Please design the carrier for the main circuit board of our serving robot; we build 60 a year. It fastens to the rear of the robot's mast, and it also has to tie the mast's two rear uprights together, because a sideways knock on the tray twists the mast with about 15 N m.

Datum: the board's centre, on the plane of the uprights' rear faces. The uprights run vertically, with their centre lines 28 mm to either side. Each has a slot along that line for M4 nuts, at any height. A deck lies 76 mm below the datum, and you may stand on it.

The board is 150 mm wide and 140 mm high. It sits on four standoffs at 70 mm to either side and 65 mm above and below, each with an M3 male thread 5 mm long. Fitters reach it from behind only.

The standoffs lie far outside the uprights, so a flat plate has to bridge between the two patterns. I cut it by laser from 4 mm aluminium sheet, 156 mm wide and 152 mm high, which puts its lower edge on the deck.

The thickness comes from the standoffs. Their M3 threads are tapped straight into the plate, and 4 mm gives eight turns. No nuts are needed on the mast's side, where nobody can hold them.

Four 4.5 mm holes, 56 mm apart across and 100 mm in height, take M4 screws into the slots. Set so far apart, they make the plate resist the uprights' sliding past each other when the mast twists.

A window 100 mm wide and 70 mm high saves about 75 g. It leaves bands 41 mm high above and below, where the mast screws sit.

The part in CadQuery (millimetres):

```python
"""Board plate. The origin is the brief's datum: x points down, y runs across the mast, and z points to the rear."""

import cadquery as cq

MAST_PITCH = 56
SIDES = (-1, 1)


def four(dx, dy, x=0, y=0):
    """The corners of a rectangle dx by dy about (x, y)."""
    return [(x + i * dx / 2, y + j * dy / 2) for j in SIDES for i in SIDES]


MAIN_HOLES = four(130, 140)
BOARD_PLATE, BOARD_PLATE_WINDOW, BOARD_PLATE_SCREWS = (152, 156, 4), (70, 100), four(100, MAST_PITCH)
CLEARANCE = {3: 3.4, 4: 4.5, 5: 5.5, 6: 6.6, 8: 8.5, 10: 10.5}


plate = cq.Workplane("XY").box(*BOARD_PLATE, centered=(True, True, False)).edges("|Z").fillet(6)
window = (
    cq.Workplane("XY")
    .box(*BOARD_PLATE_WINDOW, BOARD_PLATE[2], centered=(True, True, False))
    .edges("|Z")
    .fillet(8)
)
screws = cq.Workplane("XY").pushPoints(BOARD_PLATE_SCREWS).circle(CLEARANCE[4] / 2).extrude(BOARD_PLATE[2])
main_holes = cq.Workplane("XY").pushPoints(MAIN_HOLES).circle(3 / 2).extrude(BOARD_PLATE[2])

result = plate.cut(window).cut(screws).cut(main_holes)
```
